On each side of a pool robot the rear roller is driven, and an endless track has to turn the front roller with it.

Datum: the wheels' axes, 320 mm apart and 47.5 mm above the floor.
- Each wheel has a lane 63.3 mm across and 21.5 mm wide. It has 14 openings, 7.8 mm wide at the surface and deeper than 4 mm, and an outer flange 70 mm across. The openings are shut 0.3 mm inward of the track's place and run out through the flange.
- A belt runs 1.5 mm inward of the track's place; they must not touch.
- Two idlers, 36 mm in diameter, hold down the lower run from inside. Their lowest points are 27.6 mm below the axes.
- The part is walked over the flanges by hand; there is no tensioner.
- The front roller slips at 1.05 N m. In a jam the track may skip, unharmed.
- At least 10 mm must stay free above the floor.
- Sand and chlorinated water.
- 40,000 a year.

Without a tensioner the track must pull itself tight, and it must stretch over the flanges. So it is plain TPU without cords, moulded in one piece in its running shape. It must be a polyether grade, since polyester ones hydrolyse in water.

It is made 4.8 mm shorter than its path of 844 mm. The front roller's 1.05 N m is 32 N at the wheel. On a band 20 mm wide and on average 2.1 mm thick, with a modulus near 50 MPa, that stretches the tight run by about 4.9 mm. The fitted stretch takes up all but 0.1 mm of this, so little slack gathers.

A soft band calls for coarse teeth: 58 cogs, 4 mm high and 6 mm wide at the root, spaced like the wheels' openings. Their tips just meet the idlers. The openings' shut ends stop them after 0.3 mm, so the track stays 1.2 mm off the belt.

Outside, between the cogs, stand lugs 9 mm long and 2 mm high. They end 35.9 mm from the axis, 11.6 mm above the floor, and can drive over an obstacle.

The mould parts in the middle of the width, so cogs and lugs need no slides. Faces that ran straight across the width would have no draft and would drag in the mould. So each half has at least 0.6° from the parting outward, which takes 0.1 mm off each face at the track's edges. Cogs and lugs have their full size at the parting; the band thins from 2.2 mm there to 2.0 mm at the edges.

CAD program (CadQuery, mm):

```python
"""Track. Cogs inside, and between them lugs outside. It is shorter than its run, so that it pulls tight.
The origin is on the floor, midway between the wheels' axes; y is up and z runs across the width."""

import math
import cadquery as cq

AXLE_Y, AXLE_Z = 160, 47.5
TRACK_X, TRACK_BACK, LUG_H, LUG_L, LANE_R = (164.5, 184.5), 2.2, 2.0, 9, 31.65
TRACK_COGS = 58
COG = (6, 3.4, 4)
TRACK_LINE = 0.85
TRACK_STRETCH = 1.2  # at each end when it is fitted
DRAFT = 0.6  # degrees, from the parting in mid-width outward


class Loop:
    """The pitch line round wheels (centre, radius), anticlockwise; a negative radius presses on its back."""

    def __init__(self, wheels, teeth):
        self.wheels = [(cq.Vector(*centre), radius) for centre, radius in wheels]
        steps = list(zip(self.wheels, self.wheels[1:] + self.wheels[:1]))
        self.ways = [math.atan2((b - a).y, (b - a).x) - math.asin((rb - ra) / (b - a).Length) for (a, ra), (b, rb) in steps]
        self.runs = [math.sqrt((b - a).Length ** 2 - (rb - ra) ** 2) for (a, ra), (b, rb) in steps]
        self.arcs = [abs(r) * (math.copysign(1, r) * (self.ways[k] - self.ways[k - 1]) % math.tau) for k, (_, r) in enumerate(self.wheels)]
        self.length, self.teeth = sum(self.runs) + sum(self.arcs), teeth
        self.first = (math.pi / 2 - self.ways[-1]) % math.tau * self.wheels[0][1]

    def at(self, tooth, along=0.0, inward=0.0):
        """A point near that tooth. Tooth 0 lies at the far end of the first wheel."""
        s = (self.first + tooth * self.length / self.teeth + along) % self.length
        for k, (centre, r) in enumerate(self.wheels):
            if s <= self.arcs[k] + self.runs[k] + 1e-9:
                way, run = self.ways[k - 1] + min(s, self.arcs[k]) / r, max(s - self.arcs[k], 0)
                return centre + cq.Vector(-math.sin(way), math.cos(way)) * (inward - r) + cq.Vector(math.cos(way), math.sin(way)) * run
            s -= self.arcs[k] + self.runs[k]

    def toothed(self, inward, points, shift=0.0):
        """A face so far inside the pitch line, with these (along, inward) points at each tooth."""
        return cq.Wire.makePolygon([self.at(k + shift, s, inward + h) for k in range(self.teeth) for s, h in points], close=True)


def tooth_points(root, tip, height):
    return [(-root / 2, 0), (-tip / 2, height), (tip / 2, height), (root / 2, 0)]


TRACK_LOOP = Loop([((s * (AXLE_Y - TRACK_STRETCH), AXLE_Z), LANE_R + TRACK_LINE) for s in (1, -1)], TRACK_COGS)
WIDTH = TRACK_X[1] - TRACK_X[0]
LEVELS = (0, WIDTH / 2, WIDTH)  # edge, parting, edge


def draft_at(z):
    """What the draft takes off each face at that level."""
    return abs(z - WIDTH / 2) * math.tan(math.radians(DRAFT))


def tread(z):
    """The outside at that level, with its lugs."""
    less = draft_at(z)
    half = LUG_L / 2 - less
    lug = [(-half - 0.4, 0), (-half, -LUG_H), (0, -LUG_H), (half, -LUG_H), (half + 0.4, 0)]
    return TRACK_LOOP.toothed(TRACK_LINE - TRACK_BACK + less, lug, 0.5).moved(cq.Location((0, 0, z)))


def cogs(z):
    """The inside at that level, with its cogs."""
    less = draft_at(z)
    root, tip, height = COG
    land = (TRACK_LOOP.length / TRACK_COGS / 2, 0)
    points = [*tooth_points(root - 2 * less, tip - 2 * less, height), land]
    return TRACK_LOOP.toothed(TRACK_LINE - less, points).moved(cq.Location((0, 0, z)))


outside = cq.Workplane(obj=cq.Solid.makeLoft([tread(z) for z in LEVELS], True))
inside = cq.Workplane(obj=cq.Solid.makeLoft([cogs(z) for z in LEVELS], True))

result = outside.cut(inside)
```
